This half of a hopping toy's gearbox carries the drive. From x -18 to -3 it lies between battery cells 17.1 mm apart. Positions are (x, y) in mm from the hip axis; heights h run from the middle plane to the lid's joint at 7.2. Gear axles stand at (-27.4, 2.6) and (-23.1, -4.8), 1.1 mm thick, and (-13.0, -1.1), 1.5 mm; their gears start at h 3.1, 0.15 and -2.2. A 12 × 10 × 15 mm motor at (-34.3, 0.1) has its front at h 2.6. A 5 mm journal turns at (0, 0), and a 2.5 mm rod passes (5.0, -4.2). A spring pulls 7.4 N at (-34.8, 9.5), h -4.8. A lever's 3.6 mm lug, at 208 degrees, strikes a 4.5 × 4 × 2 mm rubber pad 6.2 mm out with a mean of 57 N and about twice that at the peak. A socket and a switch push back at (-43, -4.4) and (-43, -7.1). Three 1.7 × 6 mm tapping screws at (-39.7, 7.3), (-32.0, -8.7) and (5.1, 3.3) hold the 1.2 mm lid. 100,000 a year.

The gear centres must repeat in every box, so I mould the tub and all its seats in one piece of ABS. Everything then loads from the open side.

The side wall is 1 mm and the floor 1.1 mm, wrapped closely round the parts. The axles press into blind bores in bosses whose tops sit 0.15 mm below the gears. The motor is longer than the box is deep, so its rear 5.1 mm sits in a cup that stands out behind the floor.

The spring's post is 2.7 mm thick at its root. The pull acts 2.5 mm above the floor, giving 18.5 N mm and about 10 MPa. The post runs on almost to the lid, so the eye cannot climb off.

The pad passes the blow on over 4.5 × 4 mm, about 3 MPa at 57 N and 6 MPa at the peak. The block behind it runs into the outer wall, so it does not stand on the floor alone. Two fins at the front back up the socket and switch.

The part in CadQuery (millimetres):

```python
"""Gearbox case. x and y run as in the brief, but the hip axis stands at (6.5, 0.1) here; z is the height h."""

import math
import cadquery as cq


def polar(centre, radius, angle):
    return (centre[0] + radius * math.cos(math.radians(angle)), centre[1] + radius * math.sin(math.radians(angle)))


DRAFT = 0.8  # degrees
PILOT_D = 1.35
PILOT_DEPTH = 5.8
BOSS_D = 3.6
ROD_D = 2.5
GRIP = 0.02
SEAT_PLAY = 0.08
PIVOT_PLAY = 0.12
END_PLAY = 0.15
SWITCH_AT = (-36.6, -3, -10.5)
SWITCH_SIZE = (3.7, 8.6, 3.5)
SOCKET_AT = (-36.8, 6.2, -10.3)
SOCKET_SIZE = (4.6, 5, 6)
LEDGES = [(SOCKET_AT, SOCKET_SIZE), (SWITCH_AT, SWITCH_SIZE)]  # a fin backs up each; their places give x, -z and the y of the underside, and their sizes keep that order
HIP = (6.5, 0.1)
HIP_SWING = 40
STAGES = [(0.3, 9, 40), (0.3, 9, 48), (0.4, 9, 45)]  # module, pinion, wheel: 118.5 to 1
CENTRES = [m * (a + b) / 2 for m, a, b in STAGES]
CAM_DISTANCE, CAM_WAY, TRAIN_WAYS = 13, 185, (200, 120, 200)  # the way from each wheel to its pinion
CAM = polar(HIP, CAM_DISTANCE, CAM_WAY)
SECOND = polar(CAM, CENTRES[2], TRAIN_WAYS[2])
FIRST = polar(SECOND, CENTRES[1], TRAIN_WAYS[1])
MOTOR = polar(FIRST, CENTRES[0], TRAIN_WAYS[0])
HOOK = polar(HIP, 9, 92)
ANCHOR = (-28.3, 9.6)
HOOK_D = 2.4
JOURNAL_D = 5
LUG_ARM, LUG_ANGLE, LUG_HALF, PAD = 6.2, 168, 1.8, (4.5, 4, 2)  # the lever's lug ends the kick on a pad of 80 Shore A rubber
AXLE, CAM_AXLE = (1.1, 10.5, 7.9), (1.5, 13, 7.3)  # diameter, length, height of the upper end
AXLES = [(FIRST, AXLE), (SECOND, AXLE), (CAM, CAM_AXLE)]
BOX_BACK, BOX_FLOOR, BOX_RIM, BOX_FRONT = -8.4, -7.3, 7.2, 8.4
CAM_Z = (-2.2, 0.3, 2.7)
FIRST_Z = (3.1, 5.15, 6.55)
SECOND_FOOT = 0.15
CAN_D = 12
CAN_FLATS = 10
CAN_LENGTH = 15
CAN_FACE = 2.6
BOX_SCREWS = [(-33.2, 7.4), (-25.5, -8.6), (11.6, 3.4)]
GUIDE, GUIDE_BOSS = polar(HIP, 6.5, -40), 2  # the 2.5 mm rod, and how far its boss stands up from the floor


def outline(arcs, z):
    """A closed outline at height z. Each arc is a list of three points; straight lines join them."""
    start, middle, end = arcs[0]
    path = cq.Workplane("XY", origin=(0, 0, z)).moveTo(*start).threePointArc(middle, end)
    for start, middle, end in arcs[1:]:
        path = path.lineTo(*start).threePointArc(middle, end)
    return path.close()


def arc(centre, radius, start, end):
    return [polar(centre, radius, a) for a in (start, (start + end) / 2, end)]


def tangent(first, second):
    """The way from each circle's centre to where an anticlockwise belt leaves the first and meets the second."""
    (a, r), (b, s) = first, second
    return math.degrees(math.atan2(b[1] - a[1], b[0] - a[0]) - math.acos((r - s) / math.dist(a, b)))


def post(at, d, tip, root, draft=DRAFT):
    """A round boss or core pin along z that is d across at its tip and grows toward its root."""
    place, way, length = (at[0], at[1], tip), (0, 0, root - tip), abs(root - tip)
    if not draft:
        return cq.Solid.makeCylinder(d / 2, length, place, way)
    return cq.Solid.makeCone(d / 2, d / 2 + length * math.tan(math.radians(draft)), length, place, way)


def rib(at, size, tip, root, draft=DRAFT):
    """The same with a rectangular tip."""
    grow = 2 * abs(root - tip) * math.tan(math.radians(draft))
    return (
        cq.Workplane("XY", origin=(at[0], at[1], tip))
        .rect(*size)
        .workplane(offset=root - tip)
        .rect(size[0] + grow, size[1] + grow)
        .loft(ruled=True)
        .val()
    )


def lead_in(at, d, mouth, way, size=0.3):
    """The chamfer at the mouth of a hole that runs on along way (+1 or -1) in z."""
    return post(at, d - 0.1, mouth + way * (size + 0.05), mouth - way * 0.05, 45)


BOX_CIRCLES = [(GUIDE, 3.3), (BOX_SCREWS[2], 2.3), (HOOK, 3.4), (ANCHOR, 3.8), (BOX_SCREWS[0], 2.6), (MOTOR, 7.2), (BOX_SCREWS[1], 2.3), (SECOND, 9.2), (CAM, 10.9)]
PAD_PLACE = cq.Location((*polar(HIP, LUG_ARM, LUG_ANGLE + HIP_SWING), 0), (0, 0, 1), LUG_ANGLE + HIP_SWING) * cq.Location((0, LUG_HALF, BOX_FLOOR))


def belt(grow=0.0, z=0.0):
    """The outline of a belt that runs anticlockwise round the box's circles (centre, radius)."""
    ways = [tangent(*pair) for pair in zip(BOX_CIRCLES, BOX_CIRCLES[1:] + BOX_CIRCLES[:1])]
    return outline([arc(c, r + grow, ways[i - 1], ways[i - 1] + (ways[i] - ways[i - 1]) % 360) for i, (c, r) in enumerate(BOX_CIRCLES)], z)


def can_face(grow=0.0, z=0.0):
    r, flat = CAN_D / 2 + grow, CAN_FLATS / 2 + grow
    a = math.degrees(math.asin(flat / r))
    return outline([arc((0, 0), r, way - a, way + a) for way in (90, 270)], z)


def drafted(profile, grow, z0, z1, draft):
    """A solid on the profile at z0 that narrows by the draft on its way to z1."""
    narrow = abs(z1 - z0) * math.tan(math.radians(draft))
    return cq.Solid.makeLoft([profile(grow, z0).val(), profile(grow - narrow, z1).val()], True)


MOTOR_PLACE = cq.Location((*MOTOR, CAN_FACE), (0, 0, 1), TRAIN_WAYS[0])


def ledge(at, size):
    """A fin on the gearbox's front that stands behind the socket or the switch and takes the push on it."""
    x, y, z = at
    strip = cq.Workplane("XY", origin=(0, z + size[2], 0)).box(90, 0.1, 1)
    root = belt().extrude(1).intersect(strip).val().BoundingBox().xmin + 0.6
    return rib(((x + 0.9 + root) / 2, z + size[2] + 0.65), (root - x - 0.9, 1), -min(y + size[1] / 2, -BOX_BACK - 0.2), BOX_RIM, 0.6)


seats = [z - END_PLAY for z in (FIRST_Z[0], SECOND_FOOT, CAM_Z[0])]

case = cq.Workplane(obj=drafted(belt, 0, BOX_RIM, BOX_BACK, 0.6))
for part in LEDGES:
    case = case.union(ledge(*part))
case = case.cut(drafted(belt, -1, BOX_RIM, BOX_FLOOR, 0.6))
case = case.union(drafted(can_face, 1, BOX_FLOOR - CAN_FACE - 0.2, -CAN_LENGTH - 1.1, DRAFT).moved(MOTOR_PLACE))  # the motor's cup

for (at, (d, _, _)), z in zip(AXLES, seats):
    case = case.union(post(at, d + 1.9, z, BOX_FLOOR))
case = case.union(post(GUIDE, 5.2, BOX_FLOOR + GUIDE_BOSS, BOX_FLOOR))
case = case.union(post(ANCHOR, HOOK_D, BOX_RIM - 0.1, BOX_FLOOR, 0.6))  # reaches the lid, so the spring's eye can't leave it
for at in BOX_SCREWS:
    case = case.union(post(at, BOSS_D, BOX_RIM, BOX_FLOOR, 0.6))
    case = case.union(post(at, BOSS_D - 0.6, BOX_RIM + 0.4, BOX_RIM, 0))

abutment = rib((-0.5, PAD[2] + 2.4), (PAD[0] + 1, 7), PAD[1], 0).moved(PAD_PLACE)  # runs into the outer wall, which takes the kick
case = case.union(belt(-0.6, BOX_FLOOR).extrude(-BOX_FLOOR).intersect(abutment))
case = case.cut(rib((0.5, PAD[2] / 2 - 0.5), (PAD[0] + 1, PAD[2] + 1), 0, PAD[1] + 1).moved(PAD_PLACE))

case = case.cut(drafted(can_face, 0.05, -CAN_LENGTH, BOX_FLOOR - CAN_FACE + 0.1, -0.6).moved(MOTOR_PLACE))
case = case.cut(rib((0, 0), (4.6, 9.6), -CAN_LENGTH - 2, -CAN_LENGTH + 1, 0).moved(MOTOR_PLACE))  # for the motor's tags

for at, (d, length, top) in AXLES:
    case = case.cut(post(at, d - GRIP / 2, top - length, BOX_RIM, 0))
for at in BOX_SCREWS:
    case = case.cut(post(at, PILOT_D - 0.05, BOX_RIM + 0.4 - PILOT_DEPTH, BOX_FRONT, 0.6))
case = case.cut(post(HIP, JOURNAL_D + PIVOT_PLAY, BOX_BACK, BOX_FLOOR, 0))
case = case.cut(post(GUIDE, ROD_D + SEAT_PLAY, BOX_BACK, 0, 0))
case = case.cut(lead_in(HIP, JOURNAL_D + PIVOT_PLAY, BOX_FLOOR, -1, 0.15))
case = case.cut(lead_in(GUIDE, ROD_D + SEAT_PLAY, BOX_FLOOR + GUIDE_BOSS, -1))
for (at, (d, _, _)), z in zip(AXLES, seats):
    case = case.cut(lead_in(at, d, z, -1, 0.15))

result = case
```
